A servo motor stands on a reducer at a robot's shoulder, and this part joins the two. z 0 is the top of the reducer's ring, z up.

- Ring: Ø92 outside, Ø64 bore, six M4 threads 9 mm deep on Ø80, the first at 30°.
- Motor: Ø53.5 face, pilot Ø20 x 2, four M4 threads 9.5 mm deep on Ø32 at 45°. Its Ø10 shaft has a shoulder 17 mm below the face, which must meet the reducer's Ø18 input hub at z -3.
- Motor and reducer must share one axis.
- The motor must lift off upwards with this part and the input hub attached, by screws that a key reaches beside the motor.
- Load: 1.1 N m peak motor torque and 1.3 kg of motor.
- It covers a greased chamber.
- Quantity: 200 a year.

Everything here is round and concentric, so I turn it from 6061 bar and black anodise it. The height follows from the shaft: 17 - 3 = 14 mm from ring to motor face.

A spigot of Ø63.96, 2 mm deep, centres it in the ring, and a Ø20 bore centres the motor. Both are turned on the same axis. The spigot ends 1 mm above the input hub.

The motor's four screws enter from below, in counterbores that leave 8 mm of grip. M4 x 16 screws then reach 8 mm into the motor's 9.5 mm threads. Six more screws hold the adapter to the ring. They are on Ø80, outside the Ø53.5 motor, and sunk to a grip of 4 mm, so a straight key reaches them from above. The rim is 5 mm high, and above it the outside narrows from Ø92 to Ø73.

The part in CadQuery (millimetres):

```python
"""Shoulder adapter, at its height in the robot: the top of the reducer's ring, the brief's z 0, is at z 588 here."""

import cadquery as cq

CLEARANCE = 4.5  # M4
COUNTERBORE = 8
SLIP = 0.04
EDGE = 0.4

MOTOR_PCD = 32
MOTOR_PILOT = 20
RING_Z = 274
RING_H = 22
HEAD_H = 56
HEAD_Z = RING_Z + RING_H
YOKE_Z = HEAD_Z + HEAD_H
YOKE_H = 146

# The shoulder's drive
body_d = 92
height = 75
ring_bore = 64
adapter_h = 14
adapter_rim = 5
adapter_top = 73
pcd, count, first, grip = 80, 6, 30, 4  # adapter screws

SPACER_RING_H = 15
PILOT_H = 2
SHOULDER_SEAT = YOKE_Z + YOKE_H

pilot_r, body_r, bore_r = (ring_bore - SLIP) / 2, body_d / 2, MOTOR_PILOT / 2

# Half the section in (radius, z), with its edges broken
adapter = (
    cq.Workplane("XZ", origin=(0, 0, SHOULDER_SEAT + height + SPACER_RING_H))
    .polyline([
        (bore_r + EDGE, -PILOT_H),
        (pilot_r - EDGE, -PILOT_H),
        (pilot_r, -PILOT_H + EDGE),
        (pilot_r, 0),
        (body_r - EDGE, 0),
        (body_r, EDGE),
        (body_r, adapter_rim),
        (adapter_top / 2, adapter_h),
        (bore_r + EDGE, adapter_h),
        (bore_r, adapter_h - EDGE),
        (bore_r, -PILOT_H + EDGE),
    ])
    .close()
    .revolve(360, (0, 0, 0), (0, 1, 0))
)

# Holes for the screws into the spacer ring, and for those into the motor
adapter = (
    adapter.faces(">Z").workplane()
    .polarArray(pcd / 2, first, 360, count)
    .cboreHole(CLEARANCE, COUNTERBORE, adapter_h - grip)
)
adapter = (
    adapter.faces("<Z").workplane()
    .polarArray(MOTOR_PCD / 2, 45, 360, 4)
    .cboreHole(CLEARANCE, COUNTERBORE, adapter_h + PILOT_H - 8)
)

result = adapter
```
